At the outer end of a lift arm a rope runs over a sheave and drops to the load. Two of these parts, one each side, carry the sheave. The datum is where the rope drops (x = 0, x positive outward) and the underside of the arm's tube (z = 0).

- The tube is 50 mm wide and 100 mm high, with 8 mm corner radii. It ends at x = -105.
- The sheave is 100 mm in diameter, with its axle at x = -45, z = 66. An M8 screw clamps the axle from each side.
- A 6 mm pin at x = -5, z = 103 keeps a slack rope in its groove.
- A floor plate closes the nose from x = -105 to 25, with its top at z = 0 and its edges 35 mm from the centre line.
- The rope pulls with up to 3.0 kN, horizontally inward and downward.
- 160 a year, indoors.

Rope forces inward and down combine to 4.2 kN, or 2.1 kN for each side. Where the tube ends, the pair is about 100 mm deep and sees roughly 10 MPa, so strength does not set the thickness. Flat 5 mm S235, cut by laser and welded on, is enough, and one shape serves both sides.

The tail overlaps the tube by 85 mm. It is 76 mm high, from z = 12 to 88, and so stays on the flat of the tube's side with 4 mm above and below for the weld. Just before the tube's end the lower edge steps down to z = 0, and from there on it stands on the floor plate, whose edge projects 5 mm as a ledge for that weld.

The nose rises to 125 mm and reaches 25 mm past the rope, so the sheave's rim lies inside the outline. The axle hole is 9 mm, and the pin's hole is 6 mm for a press fit.

The model, in build123d:

```python
"""Tip cheek, drawn lying flat: x is the brief's x, y is the brief's z (height above the tube's underside), and z is the plate's thickness."""

import math
from functools import cache
from build123d import *

CHEEK_T = 5
JIB_H = 100
SHEAVE_PITCH = 90
SHEAVE_D = 100
SHEAVE_R, ROPE_GUARD_R, PIN_D = SHEAVE_PITCH / 2, SHEAVE_D / 2 + 4.5, 6  # a pin at each sheave keeps a slack rope in its groove
TIP_SHEAVE_H = 66
TIP_BACK = -190
TIP_FRONT = 25
TIP_PLATE_BACK = -105
CUT = Mode.SUBTRACT
CLEAR = {3: 3.4, 4: 4.5, 5: 5.5, 6: 6.6, 8: 9, 10: 11, 12: 13.5, 16: 17.5, 20: 22}


def polar(r, angle, *z):
    return (r * math.cos(math.radians(angle)), r * math.sin(math.radians(angle)), *z)


def outline(points, r=0):
    """A polygon as a sketch of its own, with its corners rounded."""
    area = sum(a[0] * b[1] - b[0] * a[1] for a, b in zip(points, [*points[1:], points[0]]))
    with BuildSketch() as shape:
        Polygon(*(points if area > 0 else points[::-1]), align=None)
        if r:
            fillet(shape.vertices(), r)
    return shape.sketch


def pierce(points, d):
    with Locations(*points):
        Circle(d / 2, mode=CUT)


ROPE_GUARDS = {name: polar(ROPE_GUARD_R, angle) for name, angle in (("inner sheave", 315), ("elbow sheave", 133), ("tip sheave", 43))}  # from the axle


@cache
def make_tip_cheek():
    with BuildPart() as cheek:
        with BuildSketch():
            add(outline([(TIP_BACK, 12), (TIP_PLATE_BACK - 25, 12), (TIP_PLATE_BACK - 10, 0), (TIP_FRONT, 0), (TIP_FRONT, 85), (-15, 125), (-80, 125), (-120, JIB_H - 12), (TIP_BACK, JIB_H - 12)], 6))
            pierce([(-SHEAVE_R, TIP_SHEAVE_H)], CLEAR[8])
            pierce([Vector(-SHEAVE_R, TIP_SHEAVE_H) + Vector(ROPE_GUARDS["tip sheave"])], PIN_D)
        extrude(amount=CHEEK_T)
    return cheek.part


result = make_tip_cheek()
```
